- Lid over two meshing gears in the side of a robot's wrist; it keeps grease in and carton dust and water out.
- Datum: the pitch axis at x = y = 0, y up along the wrist.
- Seat on the wrist: x ±57, y −142 to 57 at the middle of the top, which slopes to 55.5 at the sides, corners rounded 16 below and 20 above, with a 1 mm rubber gasket.
- Opening under the gasket: two circles of radius 49, at y 0 and −88, joined by a waist 72 wide.
- M5 threads at (±45, 45), (±47, −44) and (±45, −131).
- The gears' end screws stop 3 mm short of the seat's plane, so nothing may project inward.
- One screw also holds a hose clip with a flat tab.
- No oil pressure, but the cover is the wrist's outermost face and gets knocked.
- Opened for gear inspection. 800 a year.

A flat plate is enough: the gears stay behind the seat, and nothing inside needs a dome. Thickness is the real choice. The screws stand up to 90 mm apart, and the plate has to press the gasket between them and take knocks. At 6.35 mm it is about nine times as stiff as 3 mm sheet, for a lid of only some 0.4 kg.

The outline stays about 1 mm inside the seat all round, and 2 mm at the middle of the top, so a slightly uneven wrist edge never leaves the lid overhanging. Its corners follow the seat's, at 19 and 15. Six plain 5.5 holes take the screws, and the flat face lets the hose clip sit under any of them.

5052-H32 resists water and cuts cleanly on the laser. Outline and holes come from one cut. The plate is tumbled to break its edges, then painted.

The model, in OpenSCAD:

```openscad
// Side cover.

$fn = 96;
eps = 0.01;

CLEAR = 5.5;  // clearance hole for M5

SIDE_GEAR_MODULE = 2;
SIDE_GEAR_TEETH = 44;
CROSS_DROP = SIDE_GEAR_MODULE * SIDE_GEAR_TEETH;
WRIST_BOTTOM = -142;
SIDE_TOP = 57;
SIDE_HALF = 57;
SIDE_COVER_T = 6.35;
// corners: (x, y, corner radius)
SIDE_COVER = [
    [SIDE_HALF - 1, SIDE_TOP - 2, 19],
    [1 - SIDE_HALF, SIDE_TOP - 2, 19],
    [1 - SIDE_HALF, WRIST_BOTTOM + 1, 15],
    [SIDE_HALF - 1, WRIST_BOTTOM + 1, 15]
];
SIDE_COVER_BOLTS = [
    for (p = [[45, 45], [45, -131], [47, -CROSS_DROP / 2]], s = [1, -1])
        [s * p[0], p[1]]
];

module outline(corners) {
    hull()
        for (p = corners)
            translate([p[0] - sign(p[0]) * p[2], p[1] - sign(p[1]) * p[2]])
                circle(r = p[2]);
}

module screw_holes(points, d, thickness) {
    for (p = points)
        translate([p[0], p[1], -eps])
            cylinder(d = d, h = thickness + 2 * eps);
}

module cover() {
    difference() {
        linear_extrude(height = SIDE_COVER_T)
            outline(SIDE_COVER);
        screw_holes(SIDE_COVER_BOLTS, CLEAR, SIDE_COVER_T);
    }
}

cover();
```
